- Finger trigger of a hand-held air stapler; it lifts the stem of the air valve. Positions are from its pivot pin's axis, at rest.
- Pivot: a 2 mm pin across a slot 14.4 mm wide in the body. The slot's front wall, 6 mm ahead of the pin, is the rest stop.
- Valve stem: 3.9 mm diameter, pointing down, its tip 17 mm behind the pin and 2.3 mm below it. It needs about 4.5 mm of lift and pushes back with up to 36 N.
- Above the stem, on the same centre, is the valve nut's 9 mm neck, its lower face 3.4 mm above the pin. It may serve as the end stop.
- One finger pulls upward, centred about 26 mm behind the pin; a hard jerk is 100 N.
- Oily air, cardboard dust, all-day use.
- 1,500 a year.

With 36 N at 17 mm and the finger at 26 mm, the pull is 24 N, so a plain lever is enough. I mould it in 30% glass-filled nylon 6, which needs no paint and can't rust.

It is a channel, open at the top, 14 mm wide at its lower edge in the 14.4 mm slot. The web under the stem is 2.5 mm thick. Behind the pin the hollow is 9.6 mm wide, so the side walls pass the nut's 9 mm neck and the web itself stops on the nut after 15 degrees. At the pin the hollow narrows to about 4.9 mm, which leaves ears 4.4 mm thick to carry the pivot. A heel reaches 6 mm forward to meet the slot's wall.

The tip turns down 37 mm behind the pin and keeps the finger from slipping off. Hollow and sides have 1 to 1.5 degrees of draft. The 2.2 mm pin hole is drilled afterwards, so the mould needs no side core.

The part in OpenSCAD (millimetres):

```openscad
// Trigger.

$fn = 96;

DRAFT = 1.5;
TRIGGER_X = 24;
TRIGGER_Z = 96.5;
TRIGGER_W = 14;
HEEL_X = 18;
STEM_Z = 94.2;

TRIGGER_T = 2.5;
PIN_HOLE = 2.2;
FINGER = [[31, STEM_Z - TRIGGER_Z - TRIGGER_T, 12], [37, -7.5]];  // the underside

heel = HEEL_X - TRIGGER_X;
web = STEM_Z - TRIGGER_Z;
tip = FINGER[len(FINGER) - 1];
low = web - TRIGGER_T;

// The unit normal to the right of a heading.
function normal(a) = [sin(a), -cos(a)];

// Points through counterclockwise corners [u, v] or [u, v, radius], grown by d.
function outline(corners, d = 0) = [
    for (i = [0 : len(corners) - 1])
        let (
            n = len(corners),
            c = corners[i],
            p = [c[0], c[1]],
            before = corners[(i + n - 1) % n],
            after = corners[(i + 1) % n],
            u = p - [before[0], before[1]],
            v = [after[0], after[1]] - p,
            heading = atan2(u[1], u[0]),
            turn = atan2(cross(u, v), u * v),
            r = len(c) == 3 ? sign(turn) * c[2] : 0,
            mitre = normal(heading + turn / 2) / cos(turn / 2),
            steps = max(1, ceil($fn * abs(turn) / 360))
        )
        if (r == 0) p + d * mitre
        else for (k = [0 : steps])
            p - r * mitre + (r + d) * normal(heading + turn * k / steps)
];

// A drafted prism on the outline, widening upwards, with its bottom edge rounded.
module drafted_prism(corners, height, draft, fillet) {
    steps = 24;
    inset = fillet * (1 - sin(draft)) / cos(draft);
    levels = [  // [growth, z]
        for (k = [0 : steps])
            let (a = -90 + (90 - draft) * k / steps)
            [fillet * cos(a) - inset, k == 0 ? 0 : fillet * (1 + sin(a))],
        [height * tan(draft), height]
    ];
    n = len(outline(corners));
    top = (len(levels) - 1) * n;

    polyhedron(
        points = [
            for (l = levels) for (p = outline(corners, l[0])) [p[0], p[1], l[1]]
        ],
        faces = [
            [for (i = [0 : n - 1]) i],
            [for (i = [n - 1 : -1 : 0]) top + i],
            for (k = [0 : len(levels) - 2]) for (i = [0 : n - 1])
                let (a = k * n + i, b = k * n + (i + 1) % n)
                each [[a, a + n, b + n], [a, b + n, b]]
        ]
    );
}

module hollow() {  // narrow at the pin, so that the ears are thick
    translate([0, 0, web])
        drafted_prism(
            [[-10, -2.4], [3, -2.4, 3], [7, -4.8, 3], [40, -4.8],
             [40, 4.8], [7, 4.8, 3], [3, 2.4, 3], [-10, 2.4]],
            height = 8, draft = DRAFT, fillet = 0.8
        );
}

module side() {
    polygon(outline([
        [heel, low], each FINGER, [tip[0] - 0.3, -4, 1.2],
        [31.5, web + 0.3, 10], [25, web + 0.3, 3], [21, 1.2, 4],
        [6, 1.5, 8], [3, 3.5, 3], [-3.2, 3.5, 3],
        [-3.6, web], [heel + 0.1, web]
    ]));
}

module plan() {
    r = 4;
    h = 15;
    hull()
        for (x = [heel - 0.2 + r, tip[0] + 0.2 - r], y = [-1, 1])
            translate([x, y * (TRIGGER_W / 2 - r), tip[1]])
                cylinder(h = h, r1 = r, r2 = r - h * tan(1));
}

module trigger_blank() {
    difference() {
        intersection() {
            rotate([90, 0, 0])
                linear_extrude(2 * TRIGGER_W, center = true)
                    side();
            plan();
        }
        hollow();
    }
}

module pin_hole() {
    rotate([90, 0, 0])
        cylinder(h = 16, d = PIN_HOLE, center = true);
}

difference() {
    trigger_blank();
    pin_hole();
}
```
